Design the holder for the rear-view camera of a pipe crawler, 60 a year. The camera is a cylinder 36 mm across and 64 mm long, weighs 0.14 kg, and looks backwards with its axis level and 37 mm above a flat aluminium deck. It can be gripped anywhere from 10 to 58 mm behind its lens face, and must be free to turn and slide until its picture is set. The deck is 10 mm thick, closes a gas-filled room and must not be pierced; it is clear for 40 mm to each side of the camera's axis. Everything is hosed down and stands in sewage at times, and a hand may shove the camera with 100 N along its axis.

A ring on a foot does this in one piece, milled from 12 mm thick 6061-T6 and anodised. The bore is 36.05 mm, so the camera slides and turns until one M4 set screw from above fixes it. The ring's 7 mm wall gives that screw its thread.

A 30 mm wide web leads down to a foot 74 mm long and 5 mm thick. Two M4 screws, 62 mm apart, enter blind threads in the deck and stand clear of the web for a key.

The shove is worst along the axis, because the foot is only 12 mm deep. 100 N x 37 mm over a lever of 6 mm gives 617 N, or 308 N a screw. Where the foot meets the web that makes 308 x 16 / 50 = 99 MPa, well below the alloy's yield of about 275. Fillets of 3.5 mm ease that corner.

The model, in CadQuery:

```python
"""Camera stand. A ring on a foot, about the rear camera's axis; y is up."""

import cadquery as cq

CLEAR = {1.6: 1.8, 2: 2.4, 2.5: 2.9, 3: 3.4, 4: 4.5, 5: 5.5, 6: 6.6, 8: 8.4}  # clearance holes
LEAD_IN = 0.5
SIDES = (-1, 1)  # left, right
AXLE_Z = 100
HULL_H = 84
HULL_TOP = AXLE_Z + HULL_H / 2
LID_T = 10
DECK_Z = HULL_TOP + LID_T
REAR_CAMERA_Z = 189
REAR_CAMERA_D = 36
STAND_D = 50
STAND_T = 12
STAND_SCREW_X = 31

foot = DECK_Z - REAR_CAMERA_Z
bore = REAR_CAMERA_D + 0.05
base = cq.Workplane("XY", origin=(0, foot, 0))

stand = (
    cq.Workplane("XY")
    .circle(STAND_D / 2)
    .extrude(STAND_T / 2, both=True)
    .union(base.box(2 * STAND_SCREW_X + 12, 5, STAND_T, centered=(True, False, True)))
    .union(base.box(STAND_D - 20, -foot, STAND_T, centered=(True, False, True)))
)
stand = (
    stand.edges("|Z")
    .filter(lambda e: abs(abs(e.Center().x) - STAND_D / 2 + 10) < 0.01)
    .fillet(3.5)
)
stand = (
    stand.faces(">Z")
    .workplane(origin=(0, 0, 0))
    .cskHole(bore, bore + 2 * LEAD_IN, 90)
    .faces("<Y")
    .workplane(origin=(0, foot, 0))
    .pushPoints([(s * STAND_SCREW_X, 0) for s in SIDES])
    .hole(CLEAR[4], 5)
)
stand = stand.cut(cq.Workplane("XZ").circle(4 / 2).extrude(-STAND_D / 2))  # M4 set screw

result = stand
```
